One rod works both jaws of a gripper, and this part links them. Pulling toward the wrist closes the jaws.

Use the rod's axis as datum. The rod ends in an M8 thread, 12.5 mm long, ahead of a shoulder. Each jaw has a lever whose 6 mm nose lies 40 mm from the axis. The nose sits in a bronze slipper with two flat faces, 9 mm apart. As the rod travels 5 mm back and 4.4 mm forward, the nose swings on a 14 mm radius, so the slipper must be free to slide about 1 mm sideways.

The jaws are put in from the sides, slippers first. Their roots swing to within 44 mm of the axis. The palm's cavity is 38 mm wide across the plane of the jaws. Peak pull is 3,000 N, shared by both jaws. Sea water and grit; 24 a year.

Each slipper needs two flat guides and a way in from the side. That gives a bar with a 9.1 mm slot in each end, open outward. The bar is 84.4 mm long, so its ends stay about 2 mm clear of the jaws' roots.

Closing loads the lip on the fingertip side, so that lip is 3.5 mm thick and the other 3 mm. With 1,500 N on it, bending peaks at about 105 MPa, 2 mm inside the slot's round end. At the centre, beside the rod's hole, it is 1,500 × 40 / 649 = 92 MPa. Stainless 316 yields at about 205 MPa and stands the sea water.

The section is 15.6 × 24 mm, which leaves 7 mm to the cavity on each side. The M8 thread runs right through, so the rod can be drawn up to its shoulder. The part is milled from bar in three set-ups.

The model, in build123d:

```python
"""Crosshead. Its slots lie at y = 0, and +y is toward the fingertips."""

import functools
import math
from build123d import *

KNUCKLE = (54, 50)
LEVER = 14
CROSSHEAD = (84.4, 24)
CROSSHEAD_LIPS = (3, 3.5)
SLIPPER = 9
SLIPPER_HEEL = 1.5
SLOT = SLIPPER + 0.1


def turned(*corners, mode=Mode.ADD):
    """Revolves a half section about Z. A corner is (diameter, z), or (diameter, z, chamfer)."""
    points, outline = [Vector(c[0] / 2, c[1]) for c in corners], []
    for k, (corner, point) in enumerate(zip(corners, points)):
        neighbours = (points[k - 1], points[(k + 1) % len(points)])
        outline += [point + (n - point).normalized() * corner[2] for n in neighbours] if len(corner) > 2 else [point]
    with BuildSketch(Plane.XZ) as section:
        Polygon(*outline, align=None)
    revolve(section.sketch, Axis.Z, mode=mode)


@functools.cache
def cutter(*corners):
    """A hole's tool, whose first flank runs on a little above the face."""
    (d, _), (below, z) = corners[:2]
    with BuildPart() as tool:
        turned((0, 0.2), (d + 0.2 * (below - d) / z, 0.2), *corners[1:])
    return tool.part


def cut(places, *corners):
    with Locations(*places):
        add(cutter(*corners), mode=Mode.SUBTRACT)


def drilled(places, d, depth, point=False):
    """Holes down from each place, through or ending in the drill's point."""
    cut(places, (d, 0), (d, -depth), (0, -depth - 0.3 * d * point))


def pair(span, at=(0, 0), angle=0):
    return [(at[0] + s * span / 2 * math.cos(math.radians(angle)), at[1] + s * span / 2 * math.sin(math.radians(angle))) for s in (-1, 1)]


back, front = -SLOT / 2 - CROSSHEAD_LIPS[0], SLOT / 2 + CROSSHEAD_LIPS[1]
with BuildPart() as part:
    with BuildSketch():
        with Locations((0, (back + front) / 2)):
            RectangleRounded(CROSSHEAD[0], front - back, 0.8)
        with Locations(*pair(2 * (KNUCKLE[0] - LEVER) + 12)):
            SlotOverall(12 + SLOT + 2 * SLIPPER_HEEL, SLOT, mode=Mode.SUBTRACT)
    extrude(amount=CROSSHEAD[1] / 2, both=True)
    drilled([Pos(0, back, 0) * Rot(90, 0, 0)], 8, front - back)

result = part.part
```
